Between the suction fan and the air duct below it there is a gap that leaks. Seal it.

The duct's top is flat, with a 32 mm hole on the fan's axis. The fan's underside is parallel to it, 1.5 mm higher, with a 30 mm inlet on the same axis. Two screwed ears set that distance. They fill the gap from 26.5 mm radius outward, so stay inside them. Both are on the same side: their screws lie 26 mm ahead of the fan's axis, and nothing holds the 160 g fan down behind it. Nothing may reach into the air stream.

The fan pulls up to 6,000 Pa at 35,000 rpm, and its hum should not pass into the duct through the seal. The air is filtered, dry and slightly warm. The fan is fitted from above and may be changed in service. One a robot, 300,000 a year.

The gap is fixed by the fan's ears, so the seal only has to fill it and press lightly. Foam does that and passes little vibration; a hard ring would carry the hum into the duct.

I cut a plain ring from 2 mm sheet. In the 1.5 mm gap it is squeezed by a quarter, enough to seal two flat moulded faces. But the fan is held on one side only, and a firm foam would tip it up at the rear: at 35 kPa, common for closed-cell rubber foam, the ring's 1,270 mm² push with 44 N. So the sheet must be a soft, mostly closed-cell EPDM foam that presses with 5 kPa at most at this squeeze. That is 6.3 N, while full suction (5.1 N) and the fan's weight (1.6 N) pull it down with 6.7 N. With the fan off, the ears hold the remaining 4.7 N.

The inside is 33 mm, half a millimetre back from the duct's hole all round, so no edge hangs in the air stream. The outside is 52 mm, half a millimetre short of the ears. That leaves a face 9.5 mm wide, which is easy to glue to the duct and stays there when the fan is changed.

The model, in CadQuery:

```python
"""Fan gasket."""

import cadquery as cq

thickness = 2

result = cq.Workplane("XY").circle(52 / 2).circle(33 / 2).extrude(thickness)
```
